Please design the side port of a welded vacuum valve body. It carries a KF25 joint to ISO 2861: 40 mm outside, recess 26.2 mm by 2.5 mm deep, back at 15 degrees for the clamp.

Datum is the axis of the body's shell, a 304L tube 60 mm outside and 57 mm inside. The KF25 face stands 61 mm from it, square to the port's axis. The shell has a round window of 30.1 mm on that axis. The joint there has to be vacuum tight and can be reached from inside the shell, where nothing may stand proud.

The passage must be at least 400 mm². The port sees 1 bar from outside, process gas, and bakes at 150 °C. Quantity: 1,500 a year. We have turning and milling, but no tube forming.

Flange, tube and foot are one piece of 304L turned from bar, which leaves a single seam, at the shell. The tube is 27 mm outside and 24 mm inside: 452 mm² of passage.

The foot is 30 mm in diameter and slides into the 30.1 mm window. Its end is coped to the shell's 57 mm bore, so it lies flush and the seam can be welded from inside. Outside, a 3 mm radius blends the tube towards the shell's surface; a ball cutter mills it, since the blend follows a saddle and can't be turned.

The bore flares slightly where the foot reaches furthest round the shell. A raised ring, 2.5 mm wide, is turned on the tube. The KF25 face, recess, 3 mm rim and 15 degree back follow the standard and come from the same turning, which keeps them true to the foot.

The model, in CadQuery:

```python
"""Side flange. Its foot is blended and coped, to lie flush in the shell's wall.

The KF25 face is at z = 0 and z runs inwards; the shell's axis lies along X at z = 61.
"""

from math import radians, sqrt, tan
import cadquery as cq

KF25_D, KF25_RECESS = 40, 26.2
KF_DEPTH, KF_RIM, KF_ANGLE = 2.5, 3, 15
EDGE = 0.3
SHELL_D, WALL = 60, 1.5
SHELL_H = 44.5
SIDE_X = 61
SIDE_D = 27
COLLAR_X, COLLAR_R, COLLAR_BEAD = 33.5, 3, 0.2
COLLAR_D = 30  # the collar is cut on the side flange and welded into the shell, not pulled from it
FOOT_X, FLARE_D, FLARE_L = 24, 28, 4
BEAD_W = 2.5
SIDE_L = SIDE_X - COLLAR_X
BLEND_L = SIDE_X - SHELL_D / 2 - COLLAR_R - EDGE
UP = (True, True, False)


def kf_profile(outside, recess, bore, neck):
    """A KF flange's half section from bore to neck, its sealing face at 0."""
    back = KF_RIM + (outside - neck) / 2 * tan(radians(KF_ANGLE))
    return [(bore / 2, KF_DEPTH), (recess / 2, KF_DEPTH), (recess / 2, 0),
            (outside / 2 - EDGE, 0), (outside / 2, EDGE), (outside / 2, KF_RIM), (neck / 2, back)]


def side_port_turned():
    """Flange, tube and collar in one, with the collar's foot still round."""
    outer, inner, end = SIDE_D / 2, SIDE_D / 2 - WALL, SIDE_X - FOOT_X
    blend_end = BLEND_L + sqrt(COLLAR_R**2 - (outer + COLLAR_R - COLLAR_D / 2) ** 2)
    return (
        cq.Workplane("XZ")
        .moveTo(outer, SIDE_L - BEAD_W)
        .threePointArc((outer + COLLAR_BEAD, SIDE_L - BEAD_W / 2), (outer, SIDE_L))
        .lineTo(outer, BLEND_L)
        .tangentArcPoint((COLLAR_D / 2, blend_end), relative=False)
        .polyline(
            [(COLLAR_D / 2, end), (FLARE_D / 2, end), (inner, end - FLARE_L),
             *kf_profile(KF25_D, KF25_RECESS, 2 * inner, SIDE_D)],  # KF25
            includeCurrent=True,
        )
        .close()
        .revolve(360, (0, 0), (0, 1))
    )


shell_axis = cq.Plane(origin=(0, 0, SIDE_X), xDir=(0, 0, 1), normal=(-1, 0, 0))
flange = (
    cq.Workplane("XY")
    .cylinder(SIDE_X, SIDE_D / 2, centered=UP)
    .union(cq.Workplane(shell_axis).cylinder(SHELL_H, SHELL_D / 2))
    .edges("%BSPLINE")
    .fillet(COLLAR_R)
    .cut(cq.Workplane(shell_axis).cylinder(SHELL_H, SHELL_D / 2 - WALL))
    .union(cq.Workplane("XY").cylinder(SIDE_L, KF25_D, centered=UP))
    .intersect(side_port_turned())
)

result = flange
```
